Through a 32 mm round window, the operator must see whether a breaker is open. Design the swinging flag behind it. Open, it fills nearly the whole window, in switchgear's usual colour for "open". Closed, it leaves more than half clear.

The flag turns on a stud on the side wall: journal 7.94 mm, from 9.9 to 12.1 mm off the wall. The window is level with this pivot, centred 36 mm off the wall. The cover's inner face is 66.5 mm in front of the pivot. Another flag hangs 45 mm above the pivot.

A 6 mm pin drives the flag. It moves on a 50 mm radius about a shaft 68 mm behind and 86 mm below the pivot. Open, it stands 51 mm behind and 39 mm below the pivot; closed, 25 and 61 mm. It overshoots by 2° of shaft rotation. The lever that holds it starts 14 mm off the wall. 150 a year.

Pivot and drive pin need a sheet parallel to the wall, and the window needs a face square to it. One piece of 2 mm DC01, laser cut and folded once, gives both. It is painted green for "open". Bore, slot and a 16 mm circle round the bore, on both sides, are masked first. A coat of 0.08 mm would shrink the 8.1 mm bore to the journal's own 7.94 mm, and thicken the sheet to 2.16 mm on a journal 2.2 mm long. Grease, put on at assembly, keeps the bare steel from rusting.

The face stands 56 mm in front of the pivot and is 44 mm wide, so it spans the window sideways. It reaches from 30 mm below the pivot to 12 mm above and leaves only the window's top 4 mm uncovered. Its lower corner swings on a radius of 63.5 mm, 3 mm clear of the cover.

Closing turns the flag by about 30°. Its lower edge then stands about 2 mm above the window's centre, so more than half is clear. The top edge stays about 5 mm below the other flag.

The pin's distance from the pivot varies between 59.6 and 66.9 mm. It therefore runs in a slot, 6.2 mm wide, instead of a round hole.

The model, in build123d:

```python
"""Position flag, drawn open. The origin is on the pivot's axis, on the sheet's wall side, 10 mm off the wall;
x points to the rear, y up and z away from the wall. JACK (the shaft) and POSITION_FLAG (the pivot) are measured
rearward and upward from a datum of the breaker; only their difference counts here.
Painted green, up to 0.08 a side; bore, slot and a 16 circle round the bore, on both sides, are masked, and greased at assembly."""

from math import acos, atan2, cos, degrees, dist, radians, sin
from build123d import *

def polar(centre, radius, angle):
    return (centre[0] + radius * cos(radians(angle)), centre[1] + radius * sin(radians(angle)))


def heading(a, b):
    return degrees(atan2(b[1] - a[1], b[0] - a[0]))


O = (0, 0)
JACK = (-80, 845)
FLAG_ANGLE = 110
FLAG_ARM = 50
POSITION_FLAG = (-148, 931)
FLAG_PIN = polar(JACK, FLAG_ARM, FLAG_ANGLE)
CUT = Mode.SUBTRACT
WAYS = {"X": (1, 0, 0), "Y": (0, 1, 0), "Z": (0, 0, 1)}


def across(axis, start):
    return {"X": Plane.YZ.offset(start), "Y": Plane.XZ.offset(-start), "Z": Plane.XY.offset(start)}[axis]


def outline(points):
    """A face through corners (u, v) or (u, v, radius)."""
    if sum(a[0] * b[1] - b[0] * a[1] for a, b in zip(points, [*points[1:], points[0]])) < 0:
        points = points[::-1]
    with BuildSketch(mode=Mode.PRIVATE) as sketch:
        Polygon(*[p[:2] for p in points], align=None)
        for radius in sorted({p[2] for p in points if len(p) > 2}):
            fillet([v for v in sketch.vertices() if any(p[2:] == (radius,) and dist(p[:2], (v.X, v.Y)) < 1e-4 for p in points)], radius)
    return sketch.sketch


def plate(axis, span, shape, mode=Mode.ADD):
    """An outline or a sketch, extruded along the axis over span."""
    face = outline(shape) if isinstance(shape, list) else shape
    extrude(across(axis, min(span)) * face, abs(span[1] - span[0]), dir=WAYS[axis], mode=mode)


def rounds(axis, span, d, *centres, mode=Mode.ADD):
    with BuildSketch(mode=Mode.PRIVATE) as sketch:
        with Locations(*(centres or [O])):
            Circle(d / 2)
    plate(axis, span, sketch.sketch, mode)


def holes(axis, span, d, *centres):
    rounds(axis, span, d, *centres, mode=CUT)


def link(a, radius_a, b, radius_b):
    """Two round ends and the tangents between them."""
    way, lean = heading(a, b), degrees(acos((radius_a - radius_b) / dist(a, b)))
    with BuildSketch(mode=Mode.PRIVATE) as sketch:
        with BuildLine():
            back = ThreePointArc(*[polar(a, radius_a, way + turn) for turn in (lean, 180, -lean)])
            nose = ThreePointArc(*[polar(b, radius_b, way + turn) for turn in (-lean, 0, lean)])
            Line(back @ 1, nose @ 0)
            Line(nose @ 1, back @ 0)
        make_face()
    return sketch.sketch


def slot(axis, span, width, a, b):
    plate(axis, span, link(a, width / 2, b, width / 2), CUT)


def folded(axis, span, path, t, radius=None):
    """Sheet bent along a path. The metal lies to the left of it; the inside radius is one thickness unless given."""
    radius, ways = radius or t, [heading(a, b) for a, b in zip(path, path[1:])]
    near, far = [path[0]], [polar(path[0], t, ways[0] + 90)]
    for corner, before, after in zip(path[1:], ways, ways[1:]):
        turn = (after - before + 180) % 360 - 180
        near.append((*corner, radius + t * (turn > 0)))
        far.append((*polar(corner, t / cos(radians(turn / 2)), before + turn / 2 + 90), radius + t * (turn < 0)))
    plate(axis, span, [*near, path[-1], polar(path[-1], t, ways[-1] + 90), *reversed(far)])


def flag_face(span):
    """An arm about the pivot, with the face that shows in the window bent off it."""
    folded("Y", span, [(-56, 44), (-56, 0), (-44, 0)], 2)
    plate("Z", (0, 2), [(-44, span[0]), (0, -10), (0, 10), (-44, span[1])])


reach, way = dist(POSITION_FLAG, FLAG_PIN), heading(POSITION_FLAG, FLAG_PIN)
with BuildPart() as piece:
    flag_face((-30, 12))
    plate("Z", (0, 2), link(O, 11, polar(O, reach + 2, way), 9))
    slot("Z", (0, 2), 6.2, polar(O, reach - 8, way), polar(O, reach + 3, way))
    holes("Z", (0, 2), 8.1)

result = piece.part
```
